Two equal beams are to carry the equipment in a welder's cabinet. They lie on the sheet floor, with centrelines 125 mm apart, and end at the cabinet's side walls, 797 mm apart inside.

The units stand across both beams, each held by M6 screws from above. From the cabinet's middle, the screws are at -348 (air filter), -222 and -58 (mains plate), 34 and 182 (welding transformer), 212 and 360 mm (power plate). All units must sit flat at one level, and are earthed through the beams.

The transformer needs room between them. Its coil is 97 mm wide, centred between the beams, and with its terminals and their screws it hangs 31.5 mm below the face the transformer stands on. These parts carry weld current and must not touch floor or beams.

The equipment weighs about 20 kg, so count on 100 N a beam. There is no access to the beams from below. 600 pieces a year.

The hanging coil decides the section. Half the spacing less half the coil is 62.5 - 48.5 = 14 mm, so a beam wider than 28 mm would touch it. In height it must exceed 31.5 mm. A 20 x 40 mm tube set on edge leaves 4 mm beside the coil and 8.5 mm under the terminal screws.

It is S235 with a 1.5 mm wall, sawn to 797 mm and welded to walls and floor. If the whole 100 N stood at mid-span, the moment would be 100 x 797 / 4 = 20 N·m. At a screw hole the section modulus is about 1,230 mm³, so the stress is only 16 N/mm².

The closed tube can't take loose nuts, so seven M6 blind rivet nuts are set in its top. Their 9 mm holes are countersunk to 11 mm, and the units sit flat over them. The seats are masked from the powder coat, because plates and transformer are earthed through these nuts.

The model, in build123d:

```python
"""Floor bearer, drawn on end: z runs along it to the right from the cabinet's middle, and its top faces +y."""

from build123d import *

UP, DOWN, FRONT, BACK, LEFT, RIGHT = (0, 0, 1), (0, 0, -1), (0, -1, 0), (0, 1, 0), (-1, 0, 0), (1, 0, 0)
SIDES = (-1, 1)  # left, right
WIDTH = 800
SHEET = 1.5  # thickness of the cabinet's side walls
TUBE_R = 3
TUBE_WALL = 1.5
CORE_X = 108
CORE_FOOT_PITCH = 148
BEARER_W, BEARER_H, BEARER_L = 20, 40, WIDTH - 2 * SHEET
FILTER_X = -348
MAINS_PLATE_X = -140
MAINS_PLATE_PITCH = 164
POWER_PLATE_X = 286
POWER_PLATE_PITCH = 148
DECK_SCREW_XS = [FILTER_X] + [x + side * pitch / 2 for x, pitch in ((MAINS_PLATE_X, MAINS_PLATE_PITCH), (CORE_X, CORE_FOOT_PITCH), (POWER_PLATE_X, POWER_PLATE_PITCH)) for side in SIDES]
RIVET_NUT_D = 9
RIVET_NUT_HEAD = 11
SINKING = (Align.CENTER, Align.CENTER, Align.MAX)
ACROSS = {UP: RIGHT, DOWN: RIGHT, FRONT: RIGHT, BACK: LEFT, RIGHT: BACK, LEFT: FRONT}


def at(x, y, z, way=UP, turn=0):
    """A place whose z axis points along way. On upright faces its y axis points up."""
    return Plane((x, y, z), ACROSS[way], way).location * Rot(0, 0, turn)


def drill(places, d, depth):
    with Locations(*places):
        Cylinder(d / 2, depth, align=SINKING, mode=Mode.SUBTRACT)


def countersink(places, d, head, depth):
    drill(places, d, depth)
    with Locations(*places):
        Cone(d / 2, head / 2, (head - d) / 2, align=SINKING, mode=Mode.SUBTRACT)


def tube_section(w, h):
    with BuildSketch() as sketch:
        RectangleRounded(w, h, TUBE_R)
        RectangleRounded(w - 2 * TUBE_WALL, h - 2 * TUBE_WALL, TUBE_R - TUBE_WALL, mode=Mode.SUBTRACT)
    return sketch.sketch


with BuildPart() as bearer:
    extrude(tube_section(BEARER_W, BEARER_H), BEARER_L / 2, both=True)
    countersink([at(0, BEARER_H / 2, x, BACK) for x in DECK_SCREW_XS], RIVET_NUT_D, RIVET_NUT_HEAD, TUBE_WALL)

result = bearer.part
```
